Two windows in the steel front of a breaker let the operator look inside. Each needs a gasket that holds the pane in the sheet and closes the gap all round.

Measured about the window's centre, the opening in the sheet is 260 x 131 mm with corners of 26 mm radius. The sheet is 2 mm thick and powder coated. The pane is clear polycarbonate, 250 x 121 x 3 mm, with 21 mm corners. Sheet and pane share one middle plane.

The only load is the pane's own weight, 250 x 121 x 3 mm at 1.2 g/cm³ = 0.11 kg, and a hand that wipes it. The gasket and then the pane are put in from the front. It works indoors between -25 and +40 °C. Plan for 600 a year.

Gripping both edges saves screws and glue, and calls for an H-shaped section: one groove looks outward and takes the sheet's edge, the other looks inward and takes the pane. A web of 5 mm separates them, just the gap between the two edges.

Both grooves are narrower than what they hold, 1.3 mm for the 2 mm sheet and 2.3 mm for the 3 mm pane. Each lip is thus pressed back by 0.35 mm, which grips and seals. The grooves are 10 and 9 mm deep, so neither edge slips out when the pane is wiped. The lips are crowned and thin out toward their edges, so they bend aside when the pane goes in.

I mould it as a closed ring. A cut length of profile would need a joint and would have to be forced round the corners. EPDM stays flexible at -25 °C. The ring measures 280 x 151 mm outside and leaves a view of 232 x 103 mm.

The model, in CadQuery:

```python
"""Window gasket. An H section with crowned lips: the shield's edge lies in its outer groove, the pane's in the inner one."""

import cadquery as cq

PANEL_T = 2
WINDOW_FRAME, WINDOW_CUT, WINDOW_PANE, GASKET_W = (280, 151, 36), (260, 131, 26), (250, 121, 21), 24
PANE_T, GASKET_SQUEEZE = 3, 0.35  # on each lip


outer, cut, pane = (size[0] / 2 for size in (WINDOW_FRAME, WINDOW_CUT, WINDOW_PANE))
inner, middle = outer - GASKET_W, outer - GASKET_W / 2
on_pane, on_shield, tip, front, rear = (fitted - GASKET_SQUEEZE for fitted in (PANE_T / 2, PANEL_T / 2, 2.5, 5, 3.5))

side, r = WINDOW_CUT[1] / 2, WINDOW_CUT[2]
path = (
    cq.Workplane("XY")
    .moveTo(cut, 0)
    .lineTo(cut, side - r)
    .tangentArcPoint((cut - r, side), relative=False)
    .lineTo(-cut + r, side)
    .tangentArcPoint((-cut, side - r), relative=False)
    .lineTo(-cut, -side + r)
    .tangentArcPoint((-cut + r, -side), relative=False)
    .lineTo(cut - r, -side)
    .tangentArcPoint((cut, -side + r), relative=False)
    .close()
)

result = (
    cq.Workplane("XZ")
    .moveTo(outer, tip)
    .threePointArc((middle, front), (inner, tip))
    .lineTo(inner, on_pane)
    .lineTo(pane, on_pane)
    .lineTo(pane, -on_pane)
    .lineTo(inner, -on_pane)
    .lineTo(inner, -tip)
    .threePointArc((middle, -rear), (outer, -tip))
    .lineTo(outer, -on_shield)
    .lineTo(cut, -on_shield)
    .lineTo(cut, on_shield)
    .lineTo(outer, on_shield)
    .close()
    .sweep(path)
)
```
